This flange ends a port of a high-vacuum chamber and carries a gate valve.

- Sealing face to ISO 3669, CF160: outside 203, 20 M8 bolts on a circle of 181 straddling the centre line, knife edge Ø166.1 in a recess of Ø171.4, copper gasket.
- The valve's flange has blind M8 threads, so the bolts enter from the chamber's side. The chamber's wall is 59.5 behind the sealing face; the bolts are 30 long with heads of 5.3.
- The port's tube is 152.4 outside with a 2 mm wall. It is joined permanently, from inside the port.
- A seized pump can twist the joint with 4.4 kN m about the port's axis.
- Inside 10⁻⁷ mbar; baked at 120 °C.
- 40 a year.

The standard fixes the face, so my choices are how the bolts pass and how the tube joins. The holes are plain, 8.4, because the threads are in the valve. The flange is 22 thick, which leaves 37.5 to the chamber's wall; a bolt needs 35.3 to slip in.

From behind, a Ø152.6 socket takes the tube and stops 5 short of the face. A socket of the tube's own 152.4 would leave no play, and the tube couldn't slide 17 deep, so the socket is 0.2 wider. Bought tube can vary by more than that, so each socket is bored to its tube: 0.2 over the measured outside diameter. A shoulder with a bore of 148.4 remains, flush with the tube's inside. The weld runs along that inner seam, so no gap opens to the vacuum, and it stays behind the sealing face.

The twist puts 4,400 / 0.0905 / 20 = 2.4 kN on each bolt if friction fails, or 14 MPa of bearing pressure on the hole.

Material is 304L, which welds without losing its corrosion resistance. The ring is turned from hollow bar and drilled in a jig; the knife edge is finished on the lathe.

The part in build123d (millimetres):

```python
"""CF160 clear flange."""

import math
from build123d import *

def sin(angle):
    return math.sin(math.radians(angle))


def cos(angle):
    return math.cos(math.radians(angle))


def tan(angle):
    return math.tan(math.radians(angle))


def polar(r, angle):
    return (r * cos(angle), r * sin(angle))


def circle_of(d, count, start=0):
    return [polar(d / 2, start + 360 * k / count) for k in range(count)]


class Flange:
    def __init__(self, *sizes):
        self.d, self.t, self.bolts, self.bolt, self.hole, self.circle, self.recess, self.knife, self.tube, self.wall, self.gasket_bore = sizes

CF160 = Flange(203, 22, 20, 8, 8.4, 181, 171.4, 166.1, 152.4, 2, 152.6)
KNIFE_DEPTH = 0.65
KNIFE_FLOOR = 1.2
KNIFE_ANGLE = 20
KNIFE_ROOT = 1  # a flat between the flank and the wall
TUBE_SETBACK = 5  # a port's tube ends this far behind the flange's face
TUBE_PLAY = 0.2  # on the diameter; the socket is bored so much over the measured tube
CENTRE = ((0, 0),)
CUT = Mode.SUBTRACT


def bolt_circle(cf):
    """The holes straddle the flange's centre line."""
    return circle_of(cf.circle, cf.bolts, 180 / cf.bolts)


def sketch_plane(axis, level):
    """The sketch's coordinates are (y, z) along "x", (x, z) along "y" and (x, y) along "z"; axis may be a plane."""
    if isinstance(axis, Plane):
        return axis.offset(level), axis.z_dir
    return {"x": (Plane.YZ.offset(level), (1, 0, 0)), "y": (Plane.XZ.offset(-level), (0, 1, 0)), "z": (Plane.XY.offset(level), (0, 0, 1))}[axis]


def boss(d, start, end, at=CENTRE, axis="z", mode=Mode.ADD, bore=0):
    plane, way = sketch_plane(axis, start)
    with BuildSketch(plane) as sketch:
        with Locations(*at):
            Circle(d / 2)
            if bore:
                Circle(bore / 2, mode=CUT)
    extrude(sketch.sketch, amount=end - start, dir=way, mode=mode)


def holes(d, start, end, at=CENTRE, axis="z"):
    boss(d, start, end, at, axis, CUT)


def turned(profile, mode=Mode.ADD, at=Location()):
    """A profile of (radius, z), revolved about the z axis of at."""
    frame = Plane(at)
    with BuildSketch(Plane(frame.origin, frame.x_dir, -frame.y_dir)) as sketch:
        Polygon(*profile, align=None)
    revolve(sketch.sketch, Axis(frame.origin, frame.z_dir), mode=mode)


def disc(d, start, end, bore=0, edge=0.5):
    """A turned disc or ring with broken outer edges."""
    r = d / 2
    turned([(bore / 2, start), (r - edge, start), (r, start + edge), (r, end - edge), (r - edge, end), (bore / 2, end)])


def knife_edge(cf, at=Location()):
    """The sealing recess of a CF face that looks along +z of at."""
    tip, wall = cf.knife / 2, cf.recess / 2
    foot = KNIFE_DEPTH + (wall - KNIFE_ROOT - tip) * tan(KNIFE_ANGLE)
    root = [(wall, -foot)] if foot > KNIFE_FLOOR else [(wall, -KNIFE_FLOOR), (wall - KNIFE_ROOT, -KNIFE_FLOOR)]
    turned([(0, 0), (wall, 0), *root, (wall - KNIFE_ROOT, -foot), (tip, -KNIFE_DEPTH), (tip - 0.2, -KNIFE_FLOOR), (0, -KNIFE_FLOOR)], CUT, at)


def weld_flange(cf, hole):
    disc(cf.d, -cf.t, 0, cf.tube - 2 * cf.wall, edge=0.8 if cf.d > 50 else 0.4)
    holes(cf.tube + TUBE_PLAY, -cf.t, -TUBE_SETBACK)
    knife_edge(cf)
    holes(hole, -cf.t, 0, bolt_circle(cf))


with BuildPart() as piece:
    weld_flange(CF160, CF160.hole)

result = piece.part
```
